The outer bay of a satellite's solar wing is a frame of aluminium tubes. A thin field of solar cells lies over it and needs support between its edges.

- Two tubes, 25 mm across, run parallel with their centres 385 mm apart. The part bridges them, resting on their tops.
- The cell field measures 361 × 736 mm and weighs 0.6 kg. Its long edges follow the tubes, and it is bonded to whatever supports it.
- Along its short edges it lies on bars whose upper faces are 3 mm above the tubes' tops. The part must meet it at that height.
- Two parts share each bay, 128 mm either side of the field's middle.
- Launch shakes the field at 1.8 g square to its face.
- Eight a year.

The height is given, so the part can be flat bar 3 thick, laid across the tubes. Aluminium 6061-T6 matches the tubes and welds to them.

Each bar carries about a third of the field, 3.5 N at 1.8 g, and its own 52 g, another 0.9 N. Over a span of 385, a width of 16 sees about 9 MPa and sags by about 1.3 mm, with the ends taken as free to turn; the welds make it less. The same 16 gives the adhesive a strip to hold.

The bar is 405 long, so it ends 10 past each tube's centre line. That is still over the tube's radius of 12.5, so nothing sticks out beyond the frame and there is room for a weld on top.

It needs no holes and no shaping. Sawing stock bar to length is the whole job.

The model, in FreeCAD:

```python
"""Tip stringer."""

import FreeCAD as App
import Part
from FreeCAD import Vector

SHORT_BAY = 385
LONG_BAY = 490
ROOT_RIB = 25
FOLD_RIB = 15
RIBS = [ROOT_RIB + SHORT_BAY * s + LONG_BAY * n for s, n in ((0, 0), (1, 0), (1, 1), (1, 2), (2, 2))]
FOLD_X = RIBS[-1] + FOLD_RIB
TIP_RIBS = [FOLD_X + FOLD_RIB, FOLD_X + FOLD_RIB + SHORT_BAY]
STRINGER_W = 16
STRINGER_T = 3
STRINGER_OVER = 10
ribs = TIP_RIBS

length = ribs[-1] - ribs[0] + 2 * STRINGER_OVER
bar = Part.makeBox(length, STRINGER_W, STRINGER_T, Vector(-length / 2, -STRINGER_W / 2, 0))

result = bar
Part.show(result)
```
